Each track of a 300 kg mower needs a beam that holds its road rollers and joins them to the frame. Datum: mid-length, mid-width, at the height of the roller axles.

- Four rollers, 124 mm diameter and 104 wide, at ±113 and ±369 mm. An M10 bolt clamps each 115.5 mm axle between the beam's sides.
- Frame legs meet it on the inboard side at -311 and +316, by plates at least 76 mm wide.
- A flat seat 102 mm up carries two roller stands (outer faces 78 mm apart, at 0) and a 50 mm square sleeve from +201 to +380.
- Sprocket: tip radius 112, 20 wide, centred at -499 and 142 up.
- The track passes 62 mm below the axles and climbs beyond the end rollers, at 38° behind and 26° ahead.
- Worst load: 1.5 kN on one roller.
- Mud, stones, wet grass.
- 400 a year.

The rollers need two parallel sides and the stands need a flat top, so one 4 mm S235 blank, laser-cut and folded into an upside-down channel, does both. It is 124 mm wide outside and 116 inside, half a millimetre more than the axles, which the bolts draw in. The open underside lets the rollers in from below.

The top is 760 mm long and the foot 825, over its rounded corners. A top as long as the foot would run into the sprocket; this one clears its teeth by 13 mm. Between rollers the lower edge arches up 30 mm, which doubles the gap over the track to 60 mm for clods to leave. Around each 11 mm axle hole a full lobe remains.

With 1.5 kN midway between the legs, bending is 235 N m. The arched section, 104 mm deep, sees about 11 MPa. The outboard top edge is folded to a slope, 18 by 22 mm.

The part in FreeCAD (millimetres):

```python
"""Beam."""

import math
import FreeCAD as App
import Part
from FreeCAD import Vector

CLEAR = {3: 3.4, 4: 4.5, 5: 5.5, 6: 6.6, 8: 9, 10: 11, 12: 13.5, 16: 17.5}  # clearance holes, ISO 273
CARCASS = 20
LUG_H = 16
ROLLER_R = 62
ROLLER_Z = LUG_H + CARCASS + ROLLER_R
ROLLER_DX = (-369, -113, 113, 369)
BEAM_W = 124
BEAM_T = 4
BEAM_TOP = 200
BEAM_LOW = 66
BEAM_HALF, BEAM_TOE, BEAM_SLOPE = 380, 422, (18, 22)
LOBE_HALF, SCALLOP_Z = 36, 96


def polar(r, angle, centre=(0, 0)):
    return centre[0] + r * math.cos(math.radians(angle)), centre[1] + r * math.sin(math.radians(angle))


def outline(place, *corners):
    """Makes a polygonal face at the placement; a corner's third number is its radius."""
    points = [place.multVec(Vector(c[0], c[1], 0)) for c in corners]
    bends = []
    for i, (p, corner) in enumerate(zip(points, corners)):
        radius = corner[2] if len(corner) > 2 else 0
        if not radius:
            bends.append((p,))
            continue
        back = (points[i - 1] - p).normalize()
        ahead = (points[(i + 1) % len(points)] - p).normalize()
        angle = back.getAngle(ahead) / 2
        start = p + back * (radius / math.tan(angle))
        end = p + ahead * (radius / math.tan(angle))
        middle = p + (back + ahead).normalize() * (radius / math.sin(angle) - radius)
        bends.append((start, middle, end))
    edges = []
    for bend, following in zip(bends, bends[1:] + bends[:1]):
        if len(bend) == 3:
            edges.append(Part.Arc(*bend).toShape())
        edges.append(Part.LineSegment(bend[-1], following[0]).toShape())
    return Part.Face(Part.Wire(edges))


def folded(place, t, r, *points):
    """Makes the section of a sheet that lies to the left of the points, bent with the inner radius r."""
    ways = [math.atan2(b[1] - a[1], b[0] - a[0]) for a, b in zip(points, points[1:])]
    near, far = [], []
    for (x, y), before, after in zip(points, ways[:1] + ways, ways + ways[-1:]):
        turn = (after - before + math.pi) % (2 * math.pi) - math.pi
        radii = (0, 0) if not turn else (r + t, r) if turn > 0 else (r, r + t)
        near.append((x, y, radii[0]))
        far.append((*polar(t / math.cos(turn / 2), math.degrees(before + turn / 2) + 90, (x, y)), radii[1]))
    return outline(place, *near, *far[::-1])


def holes(d, *points):
    """Makes the cutters for round holes along Y, at points in X and Z."""
    return [Part.makeCylinder(d / 2, 2 * BEAM_W, Vector(x, -BEAM_W, z), Vector(0, 1, 0)) for x, z in points]


half, run, drop = BEAM_W / 2, *BEAM_SLOPE
top, low, knee = BEAM_TOP - ROLLER_Z, BEAM_LOW - ROLLER_Z, BEAM_TOP - ROLLER_Z - drop - 2 * BEAM_T

section = App.Placement(Vector(-BEAM_TOE, 0, 0), App.Rotation(Vector(1, 1, 1), 120))
sheet = folded(section, BEAM_T, BEAM_T, (half, low), (half, top - drop), (half - run, top), (-half, top), (-half, low))
sheet = sheet.extrude(Vector(2 * BEAM_TOE, 0, 0))

front = App.Placement(Vector(0, BEAM_W, 0), App.Rotation(Vector(1, 0, 0), 90))
side = outline(front, (-BEAM_TOE, low, 20), (BEAM_TOE, low, 20), (BEAM_HALF, knee), (BEAM_HALF, top + 1), (-BEAM_HALF, top + 1), (-BEAM_HALF, knee))
side = side.extrude(Vector(0, -2 * BEAM_W, 0))
rise = SCALLOP_Z - BEAM_LOW
for a, b in zip(ROLLER_DX, ROLLER_DX[1:]):
    r = (((b - a) / 2 - LOBE_HALF) ** 2 + rise ** 2) / (2 * rise)
    side = side.cut(holes(2 * r, ((a + b) / 2, low + rise - r)))
lobe_edges = [
    e for e in side.Edges
    if abs(e.CenterOfMass.z - low) < 0.01 and abs(e.CenterOfMass.y) < 0.01 and abs(e.CenterOfMass.x) < ROLLER_DX[-1]
]
side = side.makeFillet(60, lobe_edges)
side = side.cut(holes(CLEAR[10], *[(x, 0) for x in ROLLER_DX]))

beam = sheet.common(side).removeSplitter()

result = beam
Part.show(result)
```
